- The centre leaf of an oud's top. It carries the bridge and passes its vibration on.
- Datum: the tail end of the body on the centre line; y toward the neck.
- Side leaves join it at x = ±97. An edging strip borders it at the tail, from y = 3 on the centre line to y = 14.6 at the side leaves, and at the neck, where it is 48 mm wide at y = 490, widens at 45 degrees to 120 mm and curves on to the side leaves at y = 411.
- Openings: 85 mm at (0, 303), and 42 mm at (±83.5, 218).
- Inlaid rings, 1.2 mm wide and 0.8 mm deep, lie at radii of 46.5 and 49 mm round the large opening, and 23.5 and 26 mm round the small ones.
- The bridge, up to 127 mm wide, has its front at y = 100. It pulls toward the neck with 490 N.
- Braces are glued across underneath.
- 300 a year; boards up to 200 mm wide.

Spruce is stiff along the grain for its weight, so I run the grain along the strings, in line with the pull. At 194 mm the leaf still comes from one board, and the bridge stands wholly on it, clear of both seams.

I make it 2 mm thick. The ring grooves take 0.8 mm and leave 1.2 mm under them. Beside the large opening, 194 - 85 = 109 mm of width is left, or about 214 mm² after the grooves. If this leaf alone took the 490 N there, that would be 2.3 MPa.

The small openings cross the seams, so they can't be cut cleanly in single leaves. The leaves are glued up as plain boards, then levelled and routed together with their openings, grooves and outline. Each groove has 0.02 mm of play a side, enough for a bent strip and glue without a visible gap.

The model, in CadQuery:

```python
"""Soundboard middle: the centre leaf alone (side = 0), with the grain along the strings. It is joined to the side leaves as a plain board, and the top is then levelled and routed as one."""

import math
import cadquery as cq

BODY_L, TAIL_FLAT, SHOULDER = 490, 35, 45  # SHOULDER: the angle at which the outline meets the neck
RIM_ARCS = [(175, 25), (110, 40), (190, 25), (490, 20), (380, 25)]  # radius and angle, from the tail
TOP_T, LEAF_W, BINDING_W = 2, 194, 3
MAIN_Y, MAIN_R, SMALL_X, SMALL_Y, SMALL_R = 303, 42.5, 83.5, 218, 21
MAIN_RINGS, SMALL_RINGS, RING_W, RING_T, RING_PLAY = (46.5, 49), (23.5, 26), 1.2, 0.8, 0.02


def rim(inset):
    """Half the body's outline, inset from the outside: the flat of the tail, the arcs, and a straight run to the neck."""
    x, y, heading = TAIL_FLAT, inset, 0
    line = cq.Workplane("XY").moveTo(0, inset).lineTo(x, y)
    for radius, angle in RIM_ARCS:
        r = radius - inset
        start, middle, end = (math.radians(heading + a) for a in (0, angle / 2, angle))
        cx, cy = x - r * math.sin(start), y + r * math.cos(start)
        x, y = cx + r * math.sin(end), cy - r * math.cos(end)
        line = line.threePointArc((cx + r * math.sin(middle), cy - r * math.cos(middle)), (x, y))
        heading += angle
    return line.lineTo(x - (BODY_L - y) * math.tan(math.radians(SHOULDER)), BODY_L)


def plan(inset):
    """The body seen from the front, inset from the outside, as a board of the top's thickness."""
    half = rim(inset).lineTo(0, BODY_L).close().extrude(TOP_T)
    return half.mirror("YZ", union=True)


HOLES = [((0, MAIN_Y), MAIN_R, MAIN_RINGS), ((-SMALL_X, SMALL_Y), SMALL_R, SMALL_RINGS), ((SMALL_X, SMALL_Y), SMALL_R, SMALL_RINGS)]
side = 0

board = (
    cq.Workplane("XY")
    .center(side * LEAF_W, BODY_L / 2)
    .rect(LEAF_W, BODY_L)
    .extrude(TOP_T)
)
leaf = plan(BINDING_W).intersect(board)

for centre, radius, rings in HOLES:
    leaf = leaf.cut(cq.Workplane("XY").center(*centre).circle(radius).extrude(TOP_T))
    for ring in rings:
        groove = (
            cq.Workplane("XY", origin=(0, 0, TOP_T))
            .center(*centre)
            .circle(ring + RING_W / 2 + RING_PLAY)
            .circle(ring - RING_W / 2 - RING_PLAY)
            .extrude(-RING_T)
        )
        leaf = leaf.cut(groove)

result = leaf
```
